A seal is wanted for the filler cap of a 10 litre spray tank on a drone, 200 a year. It must keep diluted crop chemicals in while the aircraft tilts and shakes, and it is opened at every refill.

Datum is the filler's axis. The neck's rim is a flat ring from 50 to 60 mm in diameter. With the cap screwed home, its flat roof is drawn 1.6 mm above that rim; nothing but the seal stops the cap there. Round the roof the cap is bored to 64 mm. In the roof's middle sit an air valve, 13 mm across, and its holes, which must stay open. The pressure is only the liquid's own height. The seal must stay in the cap when that comes off.

A flat ring is enough for a few centimetres of liquid. It is cut by laser from 2 mm EPDM sheet, which withstands water-based sprays and needs no mould.

The drawn gap of 1.6 mm would squeeze the rubber by 0.4, or a fifth of its thickness. Solid EPDM of 60 Shore A needs about 1 MPa for that, or some 860 N on the rim's 864 mm². With friction of 0.2 to 0.3 in the thread and on the rim, that takes over 10 N m at the cap, more than a hand readily gives. A firm turn of 5 N m presses with about 300 N, or 0.35 MPa, and squeezes the rubber by roughly 0.15 mm. Even 10 cm of liquid presses with only 0.001 MPa, so the ring seals at that. It closes fine marks in the rim, but one deeper than about 0.1 mm may weep.

The outside is 64.6 mm, slightly more than the 64 bore, so the ring wedges itself in the cap and needs no glue. The inside is 48 mm. It covers the whole rim with 1 mm to spare inward, and stays far from the air valve.

The part in FreeCAD (millimetres):

```python
"""Cap gasket."""

import FreeCAD as App
import Part
from FreeCAD import Vector

FILLER_THREAD = 64
NECK_BORE = 50
GASKET_T = 2
GASKET_D = (FILLER_THREAD + 0.6, NECK_BORE - 2)
d = GASKET_D[0]
wall = (GASKET_D[0] - GASKET_D[1]) / 2
length = GASKET_T

outer = Part.makeCylinder(d / 2, length)
inner = Part.makeCylinder(d / 2 - wall, length)

result = outer.cut(inner)
Part.show(result)
```
